An installer connects the 110 V DC supply to a contactor's coil at two screw terminals. This part joins one supply wire to one end of the winding, at 0.44 A.

Datum: the top of an insulating pad on the coil, at the plane in which the clamp's thread is centred.
- The pad is 16 mm wide. A 2 mm slot in it, 12 to 24 mm from the datum, lets the coil's stranded 0.5 mm² lead through for soldering.
- A 20 mm wide band of glass tape, from 3.5 to 23.5 mm, holds the terminal down. Neither the band nor the screwdriver may press on the lead.
- A saddle clamp, 10 mm long and 11.6 mm wide between its legs, is centred 14 mm above the pad. Its M3 screw holds wires up to 2.5 mm² on either side.
- 2,000 a year are needed.

Current hardly matters at 0.44 A. What sizes the terminal is the wire clamp and the solder joint. I cut it from 2 mm brass strip, bend it once into an L, tap it and tin it so that it takes lead-free solder.

- **Upright:** 9 mm wide, it fits between the clamp's legs and leaves 3 mm on each side of the M3 screw. A 2.5 mm² conductor is about 1.8 mm thick. The upright ends at 19 mm, level with the end of the saddle.
- **Thread:** 2 mm of brass gives four turns at 0.5 mm pitch.
- **Foot:** it runs 24 mm from the datum, so the tape bears on it over its full 20 mm.
- **Fork:** a 2 mm slot runs in from the foot's end for 16 mm, over the slot in the pad. The lead rises into it and is soldered between two 3.5 mm prongs. The tape presses on the prongs, not on the lead.

The model, in CadQuery:

```python
"""Coil tag."""

import cadquery as cq

TAG_FOOT = 24
TAG_L = 19
COIL_LEAD_X = (8, 21)
COIL_LEAD_SLOT = 2
STRAP_T = 2
STRAP_TAB = 9
CLAMP_L = 10

bend_x = STRAP_T / 2 + STRAP_T  # centre of the bend, whose inside radius is STRAP_T
bend_z = 2 * STRAP_T

tag = (
    cq.Workplane("XZ")
    .moveTo(-STRAP_T / 2, TAG_L)
    .lineTo(-STRAP_T / 2, bend_z)
    .tangentArcPoint((bend_x, 0), relative=False)
    .lineTo(TAG_FOOT, 0)
    .lineTo(TAG_FOOT, STRAP_T)
    .lineTo(bend_x, STRAP_T)
    .tangentArcPoint((STRAP_T / 2, bend_z), relative=False)
    .lineTo(STRAP_T / 2, TAG_L)
    .close()
    .extrude(STRAP_TAB / 2, both=True)
)

screw_hole = (
    cq.Workplane("YZ", origin=(-STRAP_T / 2, 0, TAG_L - CLAMP_L / 2))
    .circle(3 / 2)
    .extrude(STRAP_T)
)
lead_slot = (
    cq.Workplane("XY", origin=(TAG_FOOT, 0, 0))
    .slot2D(2 * (TAG_FOOT - COIL_LEAD_X[0]), COIL_LEAD_SLOT)
    .extrude(STRAP_T)
)

result = tag.cut(screw_hole).cut(lead_slot)
```
